When power fails, a friction disc stops the motor shaft of a robot joint. This hub links the disc to the shaft and lets it slide. Positions run rearward from the rotor boss that the hub rests against.
- Shaft: 10.02 mm seat, with a 3 mm wide key standing 1.2 mm proud. A circlip sits at 7.0 mm.
- Friction disc: aluminium, 1.5 mm thick, at 0.2 to 1.7 mm. It slides 0.2 mm rearward when released. Its bore is an internal involute spline: 40 spaces of nominal width, module 0.5, 20°, 19 mm at the tips.
- The disc is lowered on blind from the rear, already clamped centred in the brake. The output is turned until the spline drops in.
- Spline play: enough to slide freely, at most 0.05 mm at the pitch circle, since it shows behind the 6:1 gear.
- Torque: up to 6.2 N m, both ways.
- The brake's bore round the hub is 32 mm. No grease.
- 1,500 a year.

The hub must hold 6.2 N m, slide without sticking and find its way into a disc that nobody can see. It is turned from C45, with a broached keyway and hobbed teeth.

Forty teeth of module 0.5 share 6,200/10 = 620 N. On the 1.5 mm disc, with 1 mm of tooth overlap, that is 620/(40 x 1 x 1.5) = 10 MPa, which is low for aluminium. The teeth are 0.04 mm thin. Behind a 6:1 gear this play is 0.04/10/6 rad, or 2.3 arcmin at the output.

The toothed part is 4 mm long and covers the disc over its whole stroke. Behind it a plain nose of 18 mm enters the disc's 19 mm bore first. It leaves 0.5 mm all round, so it finds the bore but does not centre the disc, and the teeth enter only if the disc is true to the shaft within about 0.02 mm, half their play. Nose and teeth both have 30° lead-ins, but that of the teeth ends at 20.2 mm, outside the disc's 19 mm tips, and cannot draw the disc true.

The disc must therefore be centred before it is clamped. With the brake screwed into the rear housing and powered, a toothed mandrel, with less play than the hub, is set through the disc into the shaft's bearing seat. It is drawn out once the power is off and the springs hold the disc.

The 10 mm bore is a press fit on the shaft, and the keyway carries the torque. The length of 7 mm fills the space between boss and circlip.

The part in build123d (millimetres):

```python
"""Brake hub."""

from math import acos, cos, degrees, pi, radians, sin, tan
from build123d import *

def polar(radius, angle):
    return radius * cos(radians(angle)), radius * sin(radians(angle))


def height(steps, count=None):
    """Turned faces are lists of (diameter, length), from the bottom up: the height of the first so many."""
    return sum(length for _, length in steps[:count])


EDGE = 0.2
LEAD_IN = (0.4, 0.7)  # 30 degrees, where pieces meet unseen
MODULE, PRESSURE_ANGLE = 0.5, 20
SHAFT_D = 10
KEY_W = 3
KEY_HUB = 1.4
HUB_TEETH, HUB_PLAY = 40, 0.04  # an involute spline; its play is 2.3 arcmin at the output
HUB_OUT, HUB_LEADS = [(MODULE * (HUB_TEETH + 2), 4), (18, 3)], (1, 2)  # the plain nose finds the disc's bore ahead of the teeth
HUB_IN = [(SHAFT_D, height(HUB_OUT))]


def stairs(steps, inside=False, leads=()):
    """The (radius, z) outline of a turned face from the bottom up, its outer corners chamfered; leads numbers the faces that have a lead-in."""
    side, points, z = -1 if inside else 1, [], 0
    for i, (d, length) in enumerate(steps):
        for other, at, way in ((i - 1, z, 1), (i + 1, z + length, -1)):
            proud = other in (-1, len(steps)) or side * (d - steps[other][0]) > 4 * EDGE
            across, along = LEAD_IN if max(i, other) in leads else (EDGE, EDGE)
            points += [(d / 2 - side * across, at), (d / 2, at + way * along)][::way] if d and proud and length > 2 * EDGE else [(d / 2, at)]
        z += length
    return points


def half_section(outside, inside=None, leads=(), bore_leads=()):
    with BuildSketch(Plane.XZ) as section:
        Polygon(*stairs(outside, False, leads), *stairs(inside or [(0, height(outside))], True, bore_leads)[::-1], align=None)
    return section.sketch


def flank(teeth, backlash, addendum=1, dedendum=1.25):
    """(radius, degrees off the tooth's middle) along an involute flank, from root to tip."""
    pitch = MODULE * teeth / 2
    base, root, tip = pitch * cos(radians(PRESSURE_ANGLE)), pitch - dedendum * MODULE, pitch + addendum * MODULE

    def involute(r):
        angle = acos(min(1, base / r))
        return tan(angle) - angle

    half = (pi * MODULE / 2 - backlash) / (2 * pitch) + involute(pitch)
    start = max(root, base)
    return [(r, degrees(half - involute(r))) for r in sorted({root, start, (start + pitch) / 2, pitch, (pitch + tip) / 2, tip})]


def gear_face(teeth, backlash, addendum=1, dedendum=1.25):
    side = flank(teeth, backlash, addendum, dedendum)
    (root, foot), (tip, _), step = side[0], side[-1], 360 / teeth
    with BuildLine() as tooth:
        for hand in (-1, 1):
            points = [polar(r, hand * a) for r, a in side]
            Spline(points[-5:])
            if len(points) > 5:  # radial under the base circle
                Line(points[:2])
        ThreePointArc(polar(tip, -side[-1][1]), (tip, 0), polar(*side[-1]))
        ThreePointArc(polar(root, foot), polar(root, step / 2), polar(root, step - foot))
    return Face(Wire([edge.rotate(Axis.Z, step * i) for i in range(teeth) for edge in tooth.edges()]))


def keyed_bore_face():
    with BuildSketch() as bore:
        Circle(SHAFT_D / 2)
        Rectangle(SHAFT_D / 2 + KEY_HUB, KEY_W, align=(Align.MIN, Align.CENTER))
    return bore.sketch


def tooth_gaps(teeth, backlash, z):
    with BuildSketch(Plane.XY.offset(z)) as gaps:
        Circle(MODULE * teeth)
        add(gear_face(teeth, backlash), mode=Mode.SUBTRACT)
    return gaps.sketch


with BuildPart() as hub:
    revolve(half_section(HUB_OUT, HUB_IN, HUB_LEADS), Axis.Z)
    extrude(tooth_gaps(HUB_TEETH, HUB_PLAY, 0), height(HUB_OUT, 1), mode=Mode.SUBTRACT)
    extrude(keyed_bore_face(), height(HUB_OUT), mode=Mode.SUBTRACT)

result = hub.part
```
